Right-hand main member of a drone's frame. Datum: x from mid-length toward the tail, y from the centre plane, z from the ground.

- Outer face, y = 174: arm joints, M6 at x = -342, -298, -217 (z = 549 ± 13) and 342, 298, 217 (z = 480 ± 13); lead holes, 30 mm, at x = -269 and 269 on those heights; arm clips, M4, at x = 152 (z = 549 ± 12) and -152 (z = 480 ± 12).
- Inside: crossbeams, 60 x 40 mm, at x = -320 (z = 549) and 320 (z = 480).
- Top, z = 573: load cells at x = -172 and 22, y = 159, M3 at ±14, 10 mm button; cover, M4, at (230, 154).
- Top and bottom: battery guide, M4, at x = 146 and 174, y = 154.
- Bottom, z = 442: legs, M4, at x = ±228 and ±316, y = 151.5 and 166.5; aerial, M6, at (-187, 159).

The tank's wall is at y = 143; full, it swells to 150 near the bottom, x = -158 to -16. Each arm lifts with up to 525 N, at x = ±858. 1,000 yearly.

Everything here bolts to one upright face or to a ledge above and below it, so a channel open toward the tank suits. It is constant along its length, which makes it an extrusion: 6061-T6, sawn to 710 mm, drilled in a jig and anodised.

The joints' two heights set the depth of 131 mm, not strength. Even if an arm's whole lift bent the beam at mid-length, that would be 525 N x 858 mm / 18,600 mm³ = 24 MPa. The web can therefore be 2 mm. The flanges are 28 mm wide, 4 mm thick on top and 6 mm below, so that they take tapped M4 and M6 threads without nuts.

The flanges end at y = 146, 3 mm from the empty tank. The lower one is routed back by 7 mm between x = -205 and 20, which leaves 3 mm beside the swollen wall. Holes of 12 mm let the load cells' buttons through.

The part in FreeCAD (millimetres):

```python
"""Side beam right."""

import FreeCAD as App
import Part
from FreeCAD import Vector

Y = Vector(0, 1, 0)
Z = Vector(0, 0, 1)
SIDES = (-1, 1)
CLEAR = {3: 3.4, 4: 4.5, 5: 5.5, 6: 6.6, 8: 9}  # ISO 273 medium

HINGE_X, ARM_Y = 235, 235
ARM_Z = {-1: 549, 1: 480}  # front and rear hinges
FORK_BACK = 61
CABLE_X, GROMMET_HOLE = -34, 30
CROSS_X = 320
PORT_X, PORT_Z = 22, 13
FORK_TAIL_BOLT = 18
FORK_BOLTS = [(x, s * PORT_Z) for x in (HINGE_X - CROSS_X - PORT_X, HINGE_X - CROSS_X + PORT_X, FORK_TAIL_BOLT) for s in SIDES]
BEAM_L, BEAM_Z, BEAM_W, BEAM_WEB = 355, (442, 573), 28, 2
BEAM_TOP, BEAM_BOTTOM = 4, 6  # flanges
RELIEF_X, RELIEF_DEPTH, RELIEF_R = (-205, 20), 7, 4  # in the lower flange, for the bulge of the full tank
BEAM_Y = ARM_Y - FORK_BACK
BEAM_MID = BEAM_Y - BEAM_W / 2
CROSS_Y = BEAM_Y - BEAM_WEB
CLIP_X = 152
CLIP_SCREW = 12
CELL_X, CELL_SCREW, CELL_Y = (-172, 22), 14, BEAM_MID - 1
RAIL_X, RAIL_SCREW, RAIL_Y = 160, 14, 154
AERIAL_X = -187
SOCKET_SCREWS = [(x, BEAM_MID - 1 + s * 7.5) for x in (228, 316) for s in SIDES]
LID_SCREW = (230, 154)


def block(xs, ys, zs, radius):
    """A box between limits, its upright edges rounded."""
    xs, ys, zs = sorted(xs), sorted(ys), sorted(zs)
    solid = Part.makeBox(xs[1] - xs[0], ys[1] - ys[0], zs[1] - zs[0], Vector(xs[0], ys[0], zs[0]))
    return solid.makeFillet(radius, [e for e in solid.Edges if e.BoundBox.ZLength > 1])


def hole(at, way, d, depth):
    """A machined hole."""
    return Part.makeCylinder(d / 2, depth, Vector(*at), way)


def beam_holes(side):
    """In the web: forks and arm clips. Above: load cells, battery rail and tail cover. Below: legs, rail stay and aerial."""
    web = [(e * (HINGE_X - x), ARM_Z[e] + z, CLEAR[6]) for e in SIDES for x, z in FORK_BOLTS]
    web += [(-e * CLIP_X, ARM_Z[e] + s * CLIP_SCREW, CLEAR[4]) for e in SIDES for s in SIDES]
    rail = [(RAIL_X + s * RAIL_SCREW, RAIL_Y, 4) for s in SIDES]
    top = [(x + k * CELL_SCREW, CELL_Y, CLEAR[3] if k else 12) for x in CELL_X for k in (-1, 0, 1)] + rail + [(*LID_SCREW, 4)]
    bottom = [(e * x, y, 4) for e in SIDES for x, y in SOCKET_SCREWS] + rail + [(AERIAL_X, CELL_Y, 6)]
    return [*[hole((x, side * BEAM_Y, z), Y * -side, d, BEAM_WEB) for x, z, d in web],
            *[hole((x, side * y, BEAM_Z[1]), Z * -1, d, BEAM_TOP) for x, y, d in top],
            *[hole((x, side * y, BEAM_Z[0]), Z, d, BEAM_BOTTOM) for x, y, d in bottom]]


def beam_profile(side):
    """The channel, extruded over the full length, with its long edges rounded."""
    (low, high), toe = BEAM_Z, BEAM_Y - BEAM_W
    corners = [(toe, low), (BEAM_Y, low), (BEAM_Y, high), (toe, high), (toe, high - BEAM_TOP), (CROSS_Y, high - BEAM_TOP), (CROSS_Y, low + BEAM_BOTTOM), (toe, low + BEAM_BOTTOM)]
    points = [Vector(-BEAM_L, side * y, z) for y, z in corners]
    solid = Part.Face(Part.makePolygon(points + points[:1])).extrude(Vector(2 * BEAM_L, 0, 0))
    rounded = [Vector(0, side * y, z) for y, z in ((BEAM_Y, low), (BEAM_Y, high), (CROSS_Y, low + BEAM_BOTTOM))]
    edges = [e for e in solid.Edges if any((e.CenterOfMass - p).Length < 0.01 for p in rounded)]
    return solid.makeFillet(1, edges)


side = 1

beam = beam_profile(side)
toe = BEAM_Y - BEAM_W
beam = beam.cut(block(RELIEF_X, [side * (toe + s * RELIEF_DEPTH) for s in SIDES], (BEAM_Z[0], BEAM_Z[0] + BEAM_BOTTOM), RELIEF_R))
grommets = [hole((e * (HINGE_X - CABLE_X), side * BEAM_Y, ARM_Z[e]), Y * -side, GROMMET_HOLE, BEAM_WEB) for e in SIDES]
beam = beam.cut(beam_holes(side) + grommets)

result = beam
Part.show(result)
```
